Rotor shaft of a small stepper motor. All positions are from the output end.

- Pulley: 5 mm bore, on a shaft of 5 +0/-0.012; its set screw needs a flat 15 mm long that leaves the shaft 4.5 mm thick.
- Motor's mounting face: at 24. The back of the motor is at 64.
- Bearings: 5 mm bore, from 25.15 to 30.15 and from 55.95 to 60.95, tight on the shaft. The front one is fitted over the output end.
- Two toothed iron cores, 5.14 mm bore, at 32.15 to 42.3 and 43.8 to 53.95. One is a north pole and the other a south pole; the shaft must not short them. They may not slip.
- Ring magnet, 5.4 mm bore, glued between the cores from 42.3 to 43.8. It has to pass freely over the shaft.
- Spacers, 5.2 mm bore, fill the space between cores and bearings.
- Loads: 28 N sideways at 4, 10 N endwise, 0.42 N m.
- The rotor runs in a 0.05 mm air gap.
- 300,000 a year, dry indoor use.

A shaft between a north and a south core has to be non-magnetic, so I turn it from stainless 303 bar. The side load acts 23.65 mm from the front bearing's centre, and 28 × 23.65/12.3 gives 54 MPa in bending, which is modest for this steel.

Three diameters do the fitting. The output end is 4.994 mm, so the front bearing slips along it. From 24.5 mm on, the journals are 5.004 mm and grip the bearings. The middle carries a straight knurl, 5.2 mm over its crests and 20 mm long. The cores' 5.14 mm bores pass the journals freely and bite only there, over 9.25 mm each. Half-millimetre leads start them squarely.

Both ends have 60° centre holes, so journals and finished rotor can be ground on the same axis. The shaft is 62 mm long and ends 2 mm inside the motor's back. The flat is milled 0.5 mm deep.

The model, in build123d:

```python
"""Shaft. The output end is at z = 0."""

from build123d import *

SHEET = 0.35  # of stator and rotor
FRONT_L = 8
STACK_L = 67 * SHEET
SHAFT_D, SHAFT_OUT, SHAFT_CHAMFER = 5, 24, 0.5
FLAT_L = 15
FLAT_DEPTH = 0.5
CENTRE_MOUTH = 2
CENTRE_D, CENTRE_DEPTH = 1, 2  # 60 degree centre holes
SHAFT_L = 62  # rear end
OUTPUT_D = SHAFT_D - 0.006  # middle of h7, so that the front bearing slips over it
JOURNAL_D, JOURNAL_Z = SHAFT_D + 0.004, SHAFT_OUT + 0.5  # middle of k5, under the bearings
KNURL_D, KNURL_L, KNURL_LEAD = 5.2, 20, 0.5  # raised, straight-knurled seat of the rotor cores, over its crests
SPIGOT_H = 1.1
CORE_L = 29 * SHEET
ROTOR_BACK = SPIGOT_H + 0.4  # the rotor ends so far inside the stack, clear of the rear spigot
MAGNET_L = 1.5
ROTOR_L = 2 * CORE_L + MAGNET_L
ROTOR_FRONT = STACK_L - ROTOR_L - ROTOR_BACK
KNURL_Z = SHAFT_OUT + FRONT_L + ROTOR_FRONT + (ROTOR_L - KNURL_L) / 2

with BuildPart() as shaft:
    with BuildSketch():
        Circle(OUTPUT_D / 2)
    extrude(amount=JOURNAL_Z)
    with BuildSketch(Plane.XY.offset(JOURNAL_Z)):
        Circle(JOURNAL_D / 2)
    extrude(amount=SHAFT_L - JOURNAL_Z)
    rims = shaft.edges().group_by(Axis.Z)
    chamfer(rims[0] + rims[-1], SHAFT_CHAMFER)
    with BuildSketch(Plane.XZ):  # seat of the cores, with a lead-in at each end
        r, end = KNURL_D / 2, KNURL_Z + KNURL_L
        Polygon((JOURNAL_D / 2, KNURL_Z - KNURL_LEAD), (r, KNURL_Z), (r, end), (JOURNAL_D / 2, end + KNURL_LEAD), align=None)
    revolve(axis=Axis.Z)
    with Locations(Rot(180, 0, 0), Pos(0, 0, SHAFT_L)):
        CounterSinkHole(CENTRE_D / 2, CENTRE_MOUTH / 2, CENTRE_DEPTH, counter_sink_angle=60)
    with BuildSketch():  # flat for a pulley's set screw
        with Locations((SHAFT_D / 2, 0)):
            Rectangle(2 * FLAT_DEPTH, SHAFT_D)
    extrude(amount=FLAT_L, mode=Mode.SUBTRACT)

result = shaft.part
```
